- Closes the back of a hollow-shaft joint motor, holds the rotor's rear bearing and carries the brake.
- Datum: the face on which the brake sits; depths toward the motor.
- Motor housing: 85 mm across, bore 64.05, rim at depth 4. Twelve M4 screws on a 75 circle pass through to the reducer.
- Windings end at depth 6.
- Rear bearing: 20 x 27 x 4, from depth 2 to 6. It must float, pressed by a 1 mm wave washer behind it. The 20 mm shaft runs on through the brake.
- Brake: 50 mm across, 1 N m, three M3 screws on a 42 circle.
- The motor's leads, a bundle 2.2 mm thick, come out 28.4 mm from the axis.
- Inside a sealed joint, -20 to +60 °C.
- Two per robot: 80 a year.

Only 6 mm lies between brake and windings, so the shield is a thin disc: 4 mm at the rim and 5 mm inside it. It is turned from 6061 so that its spigot and bearing seat run true to each other.

The spigot is 64 mm across and 1 mm high, and centres the disc in the motor housing. Inside it the disc stays 1 mm clear of the windings.

The bearing's seat is 27.04 mm, which lets the outer ring slide. A 1 mm lip behind it backs the wave washer. A small collar, 31 mm across, carries the seat 1 mm further in, inside the ring of windings, so it supports the bearing's full width.

The brake's three M3 threads go right through the 5 mm, for the most engagement. Twelve 4.5 mm holes pass the long screws, and one of 5.8 mm lets the leads out.

The model, in build123d:

```python
"""Size 25 end shield. The brake's face, the datum, lies at Z = 81; depths toward the motor run along -Z."""

import math
from dataclasses import dataclass, replace
from build123d import *

X = Vector(1, 0, 0)
Z = Vector(0, 0, 1)
CUT = Mode.SUBTRACT
LEAD_IN = 0.4  # chamfer at bores, spigots and shaft ends
FLOATING = 0.04  # play of a bearing's outer ring that slides in its seat
WAVE_H = 1
CLAMP_GAP = 0.2  # left under a cap or cover, so that its screws load what it clamps


def polar(radius, degrees, centre=(0, 0)):
    return centre[0] + radius * math.cos(math.radians(degrees)), centre[1] + radius * math.sin(math.radians(degrees))


def circle_of(diameter, count, start=0):
    return [polar(diameter / 2, start + k * 360 / count) for k in range(count)]


def chain(corners):
    """A closed sketch. Each corner is one point, a chamfer's two or an arc's three; lines join them."""
    with BuildSketch() as sketch:
        with BuildLine():
            for corner, following in zip(corners, corners[1:] + corners[:1]):
                if len(corner) > 1:
                    (Line if len(corner) == 2 else ThreePointArc)(*corner)
                if (Vector(corner[-1]) - Vector(following[0])).length > 1e-6:
                    Line(corner[-1], following[0])
        make_face()
    return sketch.sketch


def outline(*points):
    """A polygon of (x, y), (x, y, radius) or (x, y, -chamfer)."""
    corners = []
    for before, point, after in zip(points[-1:] + points[:-1], points, points[1:] + points[:1]):
        p, size = Vector(point[:2]), point[2] if len(point) > 2 else 0
        a, b = (Vector(before[:2]) - p).normalized(), (Vector(after[:2]) - p).normalized()
        half = math.radians(a.get_angle(b)) / 2
        if size > 0:
            leg = size / math.tan(half)
            corners.append((p + a * leg, p + (a + b).normalized() * (size / math.sin(half) - size), p + b * leg))
        else:
            corners.append((p - a * size, p - b * size) if size else (p,))
    return chain(corners)


def facing(point, way):
    """A place whose Z points that way."""
    way = Vector(way).normalized()
    return Location(Plane(point, x_dir=Z.cross(way) if abs(way.Z) < 0.99 and abs(way.Y) < 0.99 else X, z_dir=way))


def turned(*profile, at=(Location(),), mode=Mode.ADD):
    """Revolves an outline of (radius, z) about the Z of each place."""
    solid = Solid.revolve((Plane.XZ * outline(*profile)).face(), 360, Axis.Z)
    add([place * solid for place in at], mode=mode)


def holes(diameter, depth, at, mouth=0):
    """Sunk along -Z of each place."""
    r = diameter / 2
    turned((0, 0), *([(r + mouth, 0), (r, -mouth)] if mouth else [(r, 0)]), (r, -depth), (0, -depth), at=at, mode=CUT)


def spots(points, way, level):
    """Places on a face that looks along an axis; the points are in the other two."""
    return [facing((level, a, b) if way.X else (a, level, b) if way.Y else (a, b, level), way) for a, b in points]


PITCH = {2: 0.4, 2.5: 0.45, 3: 0.5, 4: 0.7, 5: 0.8, 6: 1, 8: 1.25}
CLEARANCE = {2: 2.4, 2.5: 2.9, 3: 3.4, 4: 4.5, 5: 5.5, 6: 6.6, 8: 9}
CAP_HEAD = {2: 3.8, 2.5: 4.5, 3: 5.5, 4: 7, 5: 8.5, 6: 10, 8: 13}
CAP, SUNK, BUTTON = "Cap", "Countersunk", "Button"


@dataclass
class Screws:
    """A set of like screws, fitted with medium thread lock. The places lie where the thread begins, Z toward the head, which seats a grip above."""
    head: str
    size: float
    length: float
    grip: float
    places: list
    sink: float = 0  # how far the head's seat lies below the face

    @property
    def name(self):
        return f"{self.head} screw M{self.size}x{self.length}"

    def moved(self, frame):
        return replace(self, places=[frame * p for p in self.places])

    def seen_from(self, frame):
        return self.moved(frame.inverse())

    def clear(self):
        r, top = CLEARANCE[self.size] / 2, self.grip + self.sink
        if self.head == SUNK:
            wide = 1.12 * self.size + self.sink
            head = [(r, top - wide + r), (wide, top), (wide, top + 0.5), (0, top + 0.5)]
        else:
            wide = (CAP_HEAD[self.size] if self.head == CAP else 1.9 * self.size) / 2 + 0.3
            head = [(r, self.grip), *([(wide, self.grip), (wide, top)] if self.sink else []), (0, top)]
        turned((0, 0), (r, 0), *head, at=self.places, mode=CUT)

    def depth(self):
        return round(self.length - self.grip + 1.6 * PITCH[self.size], 1)

    def tap(self, through=0):
        r, core, depth = self.size / 2, (self.size - PITCH[self.size]) / 2, self.depth()
        drilled = round(depth + 1.7 * PITCH[self.size], 1)
        end = [(r, -through), (0, -through)] if through else [(r, -depth), (core, -depth), (core, -drilled), (0, -drilled)]
        turned((0, 0), (r, 0), *end, at=self.places, mode=CUT)

    def threads(self):
        """The tapped holes as a list: diameter, pitch and both ends of each."""
        return [{"male": False, "d": self.size, "pitch": PITCH[self.size], "from": tuple(p.position), "to": tuple((p * Pos(Z=-self.depth())).position)} for p in self.places]


ROTOR_FLAT = 0.7
RING_SKIRT = 1.8
TUBE_UNDER = 0.05  # a cable tube is ground so far under size, and is f7 once it is hard anodised
SEAT_FACE = RING_SKIRT + CLAMP_GAP  # the output bearing stands so far out of its housing


@dataclass
class Joint:
    """An arm joint's drive. Z runs from the output bearing's outer face into the housing."""
    bearing: tuple  # crossed roller: bore, outside, width
    seal: tuple  # shaft, outside, width
    ring: tuple  # clamp ring: outside, thickness, bolt circle, screw length, screws
    hub: float  # thickness
    link: tuple  # the next link's screws: size, circle, length, grip
    dowel: tuple  # clocks that link: diameter, length, angle; at 30 degrees it has a screw's place
    spline: tuple  # circular spline: outside, width, bolt circle, screw size, screw length, spigot
    cup: tuple  # flexspline: pitch diameter, length, boss, boss thickness, bolt circle, screw size, screw length
    motor: tuple  # outside, air gap diameter, rotor bore, stack, length over the windings
    brake: tuple  # outside, length, bolt circle, screw size, screw length
    shaft: tuple  # rotor bearing: bore, outside, width
    tube: tuple  # cable tube: bore, outside
    ratio: int
    flange: float = 2.5  # thickness of the hub's flange, against which the link's screws clamp the bearing

    def __post_init__(self):
        self.spline_z = self.hub + self.cup[1]
        self.housing_z = self.spline_z + self.spline[1]
        self.windings_z = self.housing_z + 7
        self.stack_z = self.windings_z + (self.motor[4] - self.motor[3]) / 2
        self.shield_z = self.windings_z + self.motor[4] + 2
        self.brake_z = self.shield_z + 4
        self.rear_z = self.brake_z - 1 - WAVE_H - self.shaft[2]  # the rotor's rear bearing floats on a wave washer; the front one is bonded in, and locates it
        self.encoder_z = self.brake_z + self.brake[1]
        self.end = self.encoder_z + 5
        self.pilot = self.tube[1] + 3
        self.journal = self.tube[1] - TUBE_UNDER
        self.flat = self.shaft[0], self.shaft[0] / 2 - ROTOR_FLAT
        self.lead_hole = (0, self.motor[0] / 2 - 3.6)
        small = self.spline[3] == 3
        face = 10 if small else SEAT_FACE
        self.ring_screws = Screws(BUTTON if small else SUNK, 3 if small else 4, self.ring[3], self.ring[1] + face, spots(circle_of(self.ring[2], self.ring[4], 30 * small), -Z, face))
        self.dowel_at = polar(self.link[1] / 2, self.dowel[2])
        self.link_screws = Screws(CAP, self.link[0], self.link[2], self.link[3] + CLAMP_GAP, spots([p for p in circle_of(self.link[1], 6, 30) if p != self.dowel_at], -Z, CLAMP_GAP))
        self.cup_screws = Screws(BUTTON if small else CAP, *self.cup[5:], self.cup[3], spots(circle_of(self.cup[4], 6), Z, self.hub))
        self.long_screws = Screws(CAP, *self.spline[3:5], self.brake_z - self.spline_z, spots(circle_of(self.spline[2], *((8, 22.5) if small else (12, 0))), Z, self.spline_z))
        self.brake_screws = Screws(CAP, *self.brake[3:], self.brake[1] + 2, spots(circle_of(self.brake[2], 3, 30), Z, self.brake_z), 3)


SIZE_25 = dict(spline=(85, 10, 75, 4, 55, 67), cup=(63.5, 22, 42, 5, 30, 6, 16), motor=(64, 46, 33, 14, 22), brake=(50, 14, 42, 3, 20), shaft=(20, 27, 4), tube=(12, 14), ratio=160)
ELBOW = Joint((45, 70, 10), (52, 62, 3), (92, 4, 80, 16, 6), 14, (6, 36, 20, 10), (6, 16, 30), **SIZE_25)
WRIST = Joint((40, 56, 8), (44, 51, 3), (72, 4, 66, 20, 6), 12, (4, 32, 20, 11), (3, 10, 0), (60, 5, 54, 3, 40, 48), (43, 8, 28, 2.5, 19, 4, 12), (48, 34, 24, 11, 17), (38, 10, 31, 2.5, 16), (15, 21, 4), (8, 10), 100)
j = ELBOW

r, seat, z = j.spline[0] / 2, (j.shaft[1] + FLOATING) / 2, j.shield_z
with BuildPart() as shield:
    turned((seat, j.rear_z, -0.3), (seat + 2, j.rear_z), (seat + 2, z - 1), (j.motor[0] / 2, z - 1, -0.3), (j.motor[0] / 2, z), (r, z), (r, j.brake_z, -LEAD_IN), (seat - 1.5, j.brake_z), (seat - 1.5, z + 3), (seat, z + 3))
    j.long_screws.clear()
    j.brake_screws.tap(5)
    holes(4.2 if j is WRIST else 5.8, 5, spots([j.lead_hole], Z, j.brake_z))  # for the motor's leads

result = shield.part
```
